In the outer rotor of a drone motor this part carries the magnetic flux between 28 magnet poles and holds the magnets against spinning loads at up to 6,500 rpm. Measured down from the underside of the 70 mm rotor bell, a locating spigot 66.94 mm across reaches 1.8 mm, a 34 g magnet ring of the same outside diameter lies from 2 to 14 mm, the windings end at 17.5 mm, and the fixed motor flange begins at 20 mm. The gap field is about 0.8 T at 62.4 mm diameter, water and air pass through the open motor, and the yearly need is 600.

Flux, not strength, sets the wall. One pole is π × 62.4 / 28 = 7 mm wide, and half its flux turns each way into the ring. With a 1.5 mm wall and 18 mm of length, that gives 0.8 × 3.5 × 12 / (1.5 × 18) = 1.2 T if the flux spreads over the full length. Over the magnets' 12 mm alone it would be near 1.9 T, so the extra length is useful.

Mild steel S235 conducts flux well and is cheap to turn. At 6,500 rpm the ring's own mass and the magnets stress it to only about 7 MPa.

The bore is 67 mm, which fits spigot and magnets with 0.06 mm for adhesive. The outside is 70 mm, flush with the bell. The ring ends 18 mm down, past the windings and 2 mm clear of the flange. Paint protects the steel, and the outer edges are broken by 0.3 mm. The bore and the upper end are masked for painting, since a coat of 0.03 mm would fill the gap for adhesive, which is 0.03 mm a side. The 4 mm of bore below the magnets is painted after bonding.

The part in CadQuery (millimetres):

```python
"""Flux ring. z points up: the underside of the bell is at z = 30, and the ring's lower end at z = 12."""

import cadquery as cq

BELL_D, YOKE_BORE, YOKE_Z, BELL_Z = 70, 67, 12, 30


def bush(d, bore, start, end, edge=0.3):
    return (
        cq.Workplane("XY", origin=(0, 0, start))
        .circle(d / 2)
        .extrude(end - start)
        .faces("<Z or >Z")
        .edges()
        .chamfer(edge)
        .cut(cq.Workplane("XY", origin=(0, 0, start)).circle(bore / 2).extrude(end - start))
    )


FLUX_RING = (BELL_D, YOKE_BORE, YOKE_Z, BELL_Z)

result = bush(*FLUX_RING)
```
